- Purpose: closes the front of a toy jeep's cabin, keeps its side walls apart, and lets a child look in at the wiring.
- Datum: the lower corner, where the bonnet ends. Distances run up the windscreen's slope, which leans back 15° from upright.
- Side walls: inner faces 56 mm apart, outer faces 62 mm. Each has an open notch in its front edge, 13 mm long and 3 mm deep, centred 12.3 mm up the slope.
- Roof: its underside crosses the slope at 21.3 mm.
- View: at least 35 × 11 mm, clear.
- Load: only what holds the walls at their spacing. A hand on the roof is carried by the walls.
- Children fit it by hand, without glue. Used dry.
- Quantity: 5,000 a year.

A flat frame between two notched walls can be cut in one pass, so it is laser-cut from 3 mm MDF.

The body is 56 mm wide, and its shoulders meet the walls' inner faces and set their spacing. A tab at each side reaches 62 mm overall and ends flush outside. The tabs are 13.08 mm long in 13 mm notches, so they grip by their cut ends, and a thicker or thinner sheet fits as well. Their outer corners have 0.3 mm chamfers to find the notch.

The frame is 21 mm high, which leaves about 0.3 mm below the roof, so it can't hold the roof off its seats. The opening is 42 × 13.3 mm. That leaves 7 mm of board beside it before the tabs begin, about 4.4 mm below and 3.2 mm above. The top bar is the thinnest, but no roof load reaches it.

The part in CadQuery (millimetres):

```python
"""Windscreen frame."""

import cadquery as cq

BOARD = 3
GRIP = 0.08  # a tab is this much longer than its notch or slot
TAB = 13
LEAD_IN = 0.3
BODY_W = 62
INSIDE_W = BODY_W - 2 * BOARD
BEGIN, END, TAB_AT = 0, 21, 12.3
SCREEN_W, SCREEN_H = 42, 13.3  # the opening of windscreen and rear frame
WINDSCREEN_AT = 11.1

tabs = (
    cq.Workplane("XY")
    .center(TAB_AT, 0)
    .rect(TAB + GRIP, BODY_W)
    .extrude(BOARD)
    .edges("|Z")
    .chamfer(LEAD_IN)
)

opening = (
    cq.Workplane("XY")
    .center(WINDSCREEN_AT, 0)
    .rect(SCREEN_H, SCREEN_W)
    .extrude(BOARD)
)

panel = (
    cq.Workplane("XY")
    .center((BEGIN + END) / 2, 0)
    .rect(END - BEGIN, INSIDE_W)
    .extrude(BOARD)
    .union(tabs)
    .cut(opening)
)

result = panel
```
